A ribbed cable sleeve crosses the bending joint of a robot's wrist. Its far end has to be held on the wrist's flat cap, so that the sleeve bends between its two holders and does not creep along.

Take the midpoint between the two fixing threads, on the cap's face, as datum.
- Threads: M4, 92 mm apart.
- Sleeve: 18 mm outside, lying on the cap. Seen from above with the front at the bottom, it crosses the line of the threads 24 mm to the right of the midpoint, 20 degrees off square, and leans to the left towards the back. Its grooves are at least 1.5 mm wide and 1 mm deep.
- Cap: it ends 12 mm in front of the line of the threads, and 54 mm to each side along it.
- Motor: it is fitted after the holder, and its flat side then lies 21.5 mm above the cap's face.

The sleeve flexes at every wrist move, so no edge may cut it, and the leads inside must not be squeezed. Coolant splash. Quantity: 400 a year.

The holder is a bridge over the sleeve, open towards the cap, so it drops on after the leads are laid. Inside, a rib 1.4 mm wide reaches 0.7 mm into one groove. That stops creep without clamping, because the rest of the tunnel is 0.2 mm clear of the sleeve. Towards both mouths the tunnel widens sideways, so that the moving sleeve rolls on to a curve and not an edge. That alone serves only one side of each mouth: the skew ends the other side 4 mm from the rib's middle, where a sharp corner would stand 0.4 mm from the sleeve and chafe it. So the edges of both mouths are rounded to 1 mm.

A skewed, flared tunnel with a rib in its middle is hard to mill, and 400 a year will not pay for a mould. Printing it in PA12 powder costs nothing extra for the shape, and nylon is kind to the sleeve.

The body is 14 mm wide and 102 mm long, inside the cap's edges. It is 20.5 mm high, which leaves 2.3 mm over the tunnel, and a gap of 1 mm under the motor. The feet are 6 mm thick with 4.5 mm holes.

The model, in CadQuery:

```python
"""Lead saddle."""

import cadquery as cq

CLEARANCE = {3: 3.4, 4: 4.5, 5: 5.5, 6: 6.6, 8: 9, 10: 11, 12: 13.5, 16: 17.5}
SLEEVE = 18
SADDLE = (14, 102, 20.5)
SADDLE_SCREWS = 92
SADDLE_OFFSET, SADDLE_SKEW = -24, 20  # where the sleeve crosses the saddle, so that it needs the same length at both ends of the wrist joint's travel

SADDLE_SPOTS = [(0, s * SADDLE_SCREWS / 2) for s in (1, -1)]
SADDLE_FOOT, SADDLE_RIB, MOUTH_EDGE = 6, (1.4, 0.7), 1
SADDLE_WAY = cq.Location((0, SADDLE_OFFSET, 0), (0, 0, 1), SADDLE_SKEW)


def sleeve_way(at, play):
    """The section of the saddle's tunnel at a place along the sleeve."""
    section = (
        cq.Sketch()
        .rect(SLEEVE + 2 * play, 2 * SLEEVE + 2 * min(play, 0.2))
        .vertices()
        .fillet(SLEEVE / 2 - 1)
        .reset()
        .faces()
        .val()
    )
    return section.outerWire().moved(SADDLE_WAY * cq.Plane.named("YZ", (at, 0, 0)).location)


def make_lead_saddle():
    """Stands on the cap at z = 0, with the cap's front edge towards -x. A rib holds the sleeve by one of its grooves without squeezing it, and the tunnel flares to both mouths, which have round edges."""
    thick, length, height = SADDLE
    hump = (
        cq.Workplane("YZ")
        .polyline([
            (-length, SADDLE_FOOT),
            (SADDLE_OFFSET - 17, SADDLE_FOOT),
            (SADDLE_OFFSET - 17, height),
            (SADDLE_OFFSET + 18, height),
            (length / 2 - 12, SADDLE_FOOT),
            (length, SADDLE_FOOT),
            (length, 0),
            (-length, 0),
        ])
        .close()
        .extrude(thick, both=True)
        .edges(cq.selectors.NearestToPointSelector((0, SADDLE_OFFSET - 17, height)))
        .fillet(3)
        .edges(cq.selectors.BoxSelector((-1, SADDLE_OFFSET + 17, SADDLE_FOOT - 1), (1, length / 2 - 11, height + 1)))
        .fillet(8)
    )
    part = (
        cq.Workplane("XY")
        .box(thick, length, height, centered=(True, True, False))
        .edges("|Z")
        .fillet(6)
        .faces(">Z")
        .workplane(origin=(0, 0, height))
        .pushPoints(SADDLE_SPOTS)
        .hole(CLEARANCE[4])
        .intersect(hump)
    )
    for s in (1, -1):
        flare = [sleeve_way(s * at, play) for at, play in ((SADDLE_RIB[0] / 2, 0.2), (5, 0.6), (9, 1.8), (14, 4.4))]
        part = part.cut(cq.Workplane(obj=cq.Solid.makeLoft(flare)))
    rib = [sleeve_way(s * SADDLE_RIB[0], -SADDLE_RIB[1]) for s in (1, -1)]
    part = part.cut(cq.Workplane(obj=cq.Solid.makeLoft(rib)))

    def at_mouth(edge):
        c = edge.Center()
        return abs(abs(c.x) - thick / 2) < 0.01 and abs(c.y - SADDLE_OFFSET) < 16.5 and 0.1 < c.z < SLEEVE + 0.5

    return part.edges().filter(at_mouth).fillet(MOUTH_EDGE)  # the skew ends one side of each mouth before it has flared


result = make_lead_saddle()
```
